Behind the piston of a 25 mm bore air cylinder, a holder must carry a ring magnet (19 x 14 x 2 mm), which works a switch outside the tube, with a rubber washer 1.5 mm thick, and a split guide ring (21.9 mm inside, 2.5 mm wide) that bears only under side load. Its rear face, z = 0, lands on a bumper ring of 19 by 14.5 mm at every return, and the piston's flat face, with a 10.8 mm bore mouth, presses on it at z = 8.5 with up to 618 N. The rod, 9.92 mm as ground and 9.96 mm over its hard chrome, offers a groove at z = −2, with a 9 mm floor 1.5 mm wide and 45° flanks; 4 mm behind the rear face is free inside the bumper. Plan for 4,000 a year.

Steel would draw the magnet's field away from a switch outside, so the holder is aluminium 6061-T6, turned from bar.

A rim 24.5 across and 5.3 long faces the bumper. Its groove is 21.9 across and 2.7 wide, so the guide ring can spring in with 0.2 of side play.

A hub 13.8 across and 3.2 long carries magnet and washer. The magnet takes 2, so the washer is squeezed from 1.5 to 1.2, a fifth, and the magnet can't rattle. The hub also takes the piston's push, so the brittle magnet doesn't. Within the edge chamfers it has about 49 mm² of face: 618 N gives 13 MPa.

A collar 12.5 across and 4 long goes inside the bumper's bore and is crimped into the rod's groove, which makes the joint permanent with no added piece.

The part in FreeCAD (millimetres):

```python
"""Magnet holder."""

import FreeCAD as App
import Part
from FreeCAD import Vector

EDGE = 0.2
PISTON_D = 24.5
PISTON_BORE = 10
PISTON_LEAD = 0.4
COLLAR_D, COLLAR_L, COLLAR_WAIST = 12.5, 4, 11.7
HOLDER_L, HUB_D, HUB_L = 8.5, 13.8, 3.2
WEAR_ID = 21.9
WEAR_GROOVE_W = 2.7
CRIMP_D, CRIMP_W = 9, 1.5  # floor of the rod's groove under the collar


def section(*points):
    """Half section of a round piece about z, from (diameter, z) points."""
    corners = [Vector(d / 2, 0, z) for d, z in points]
    return Part.Face(Part.makePolygon(corners + corners[:1]))


def crimp(floor, top, z):
    """Points of a crimp about z, with 45 degree flanks, from the lowest up."""
    narrow, wide = CRIMP_W / 2, (CRIMP_W + top - floor) / 2
    return [(top, z - wide), (floor, z - narrow), (floor, z + narrow), (top, z + wide)]


crimped = True

waist = crimp(COLLAR_WAIST, COLLAR_D, -COLLAR_L / 2) if crimped else []
ridge = crimp(CRIMP_D, PISTON_BORE, -COLLAR_L / 2) if crimped else []

length = HOLDER_L - HUB_L
groove_z = (length - WEAR_GROOVE_W) / 2

half = section(
    # collar
    (PISTON_BORE + 2 * EDGE, -COLLAR_L),
    (COLLAR_D, -COLLAR_L),
    *waist,
    (COLLAR_D, 0),
    # grooved disc that stands on z = 0
    (PISTON_D - 2 * EDGE, 0),
    (PISTON_D, EDGE),
    (PISTON_D, groove_z),
    (WEAR_ID, groove_z),
    (WEAR_ID, groove_z + WEAR_GROOVE_W),
    (PISTON_D, groove_z + WEAR_GROOVE_W),
    (PISTON_D, length - EDGE),
    (PISTON_D - 2 * EDGE, length),
    # hub
    (HUB_D, length),
    (HUB_D, HOLDER_L - EDGE),
    (HUB_D - 2 * EDGE, HOLDER_L),
    # bore, from the top down
    (PISTON_BORE + 2 * PISTON_LEAD, HOLDER_L),
    (PISTON_BORE, HOLDER_L - PISTON_LEAD),
    *reversed(ridge),
    (PISTON_BORE, EDGE - COLLAR_L),
)
holder = half.revolve(Vector(0, 0, 0), Vector(0, 0, 1), 360)

result = holder
Part.show(result)
```
